Please design the arm that carries one motor of a 250-class racing quadcopter. All four should be the same piece; 8,000 a year.

Datum is the centre of its root fixing, distances outward. Two flat body plates clamp the root, one above and one below, with four M3 bolts 10 mm apart along the arm and 12 mm across. The plates end about 9 mm out. Keep the heel within 12 mm behind the datum.

The motor axis is at 83.5 mm. Its 24 mm foot takes four M3 screws at 45° to the arm, alternately 8 and 9.5 mm from the axis. A 6 mm clip and the shaft's end project 2.2 mm below the foot and spin.

A landing foot of 2 mm sheet sits across the arm at 45 mm. Its jaws are 16.5 mm apart, and the lips above them 14.7 mm. Between the ledge that the arm rests on and the lips there is 3.15 mm for the arm's thickness. It has to snap on by hand.

Thrust is 3 N. Our acceptance check puts 100 N up or down at the motor, with no lasting bend.

The 100 N check decides the section. At the outer bolt row the lever is 78.5 mm and the net width 14.2 mm, so a 3 mm sheet sees 370 MPa. That calls for aluminium 7075-T6, which yields at roughly 480 MPa. At 2 mm the stress would be 830 MPa. The piece is flat, so it is laser-cut and then anodised.

The width follows the moment: 20.6 mm at the root, 17 mm near the foot, then a 15 mm neck and a 25 mm motor pad. The neck is there for the landing foot. Its 14.7 mm lips spread only 0.15 mm a side there, and it then slides inward into two notches, 2.15 mm wide and 0.25 mm deep.

Motor holes are radial slots that take both screw radii, so the cross fits either way round. A 7.5 mm hole clears the spinning clip. Two 3 mm holes lie on the centre line between foot and motor.

The model, in OpenSCAD:

```openscad
// Arm.

$fn = 96;

ARM_T = 3;
BOLT_HOLE = 3.2;
CORNERS = [[1, 1], [1, -1], [-1, -1], [-1, 1]];  // signs of x and y in the four quarters round the datum
ARM_REACH = 83.5;
ARM_BOLTS = [10, 12];
ARM_HEEL = -9;
ARM_ROOT_HALF = 10.3;
ARM_MID_HALF = 8.5;
ARM_TAPER = [10, 47];
ARM_NECK = [60, 64];  // the straight stretch where the leg goes on
ARM_NECK_HALF = 7.5;
ARM_PAD = [[73, 12.6], [90.5, 12.6], [97.5, 7], [99.7, 0]];
ARM_R = 6;
ARM_HOLES = [52.3, 59];
ARM_HOLE_D = 3;
ARM_CLIP_HOLE = 7.5;
MOTOR_PITCH = [16, 19];  // the 16 x 19 M3 motor cross
MOTOR_HOLE_TURN = 45;
LEG_AT = 45;
LEG_NOTCH = 0.25;  // depth of the square notches that the leg's jaws spring into
LEG_PLAY = 0.15;
LEG_T = 2;

function quarters(points) = [for (p = points, c = CORNERS) [c[0] * p[0], c[1] * p[1]]];

// A closed outline from its half above the x axis.
function mirrored(half) = concat(
    half,
    [for (i = [len(half) - 1 : -1 : 0]) if (half[i][1] != 0) [half[i][0], -half[i][1]]]
);

function arm_half(s) =
    let (share = min(max((s - ARM_TAPER[0]) / (ARM_TAPER[1] - ARM_TAPER[0]), 0), 1))
    ARM_ROOT_HALF + (ARM_MID_HALF - ARM_ROOT_HALF) * share;

BOLT_SPOTS = quarters([ARM_BOLTS / 2]);
LEG_JAW = arm_half(LEG_AT + LEG_T / 2) - LEG_NOTCH;

half = concat(
    [[ARM_HEEL, ARM_ROOT_HALF], [ARM_TAPER[0], ARM_ROOT_HALF], [ARM_TAPER[1], ARM_MID_HALF]],
    [for (s = ARM_NECK) [s, ARM_NECK_HALF]],
    ARM_PAD
);

// Rounds the outer corners, then the inner ones.
module rounded(points, radius) {
    offset(r = -radius) offset(delta = radius)
        offset(r = radius) offset(delta = -radius)
            polygon(points);
}

module slot(pitch, d) {
    hull()
        for (x = [-pitch / 2, pitch / 2])
            translate([x, 0]) circle(d = d);
}

linear_extrude(ARM_T)
    difference() {
        rounded(mirrored(half), ARM_R);

        // notches for the leg
        for (side = [-1, 1])
            translate([LEG_AT, side * (LEG_JAW + 2)])
                square([LEG_T + LEG_PLAY, 4], center = true);

        translate([ARM_REACH, 0]) {
            for (i = [0 : 3])
                rotate(MOTOR_HOLE_TURN + i * 90)
                    translate([(MOTOR_PITCH[0] + MOTOR_PITCH[1]) / 4, 0])
                        slot((MOTOR_PITCH[1] - MOTOR_PITCH[0]) / 2, BOLT_HOLE);
            circle(d = ARM_CLIP_HOLE);
        }

        for (p = BOLT_SPOTS)
            translate(p) circle(d = BOLT_HOLE);
        for (s = ARM_HOLES)
            translate([s, 0]) circle(d = ARM_HOLE_D);
    }
```
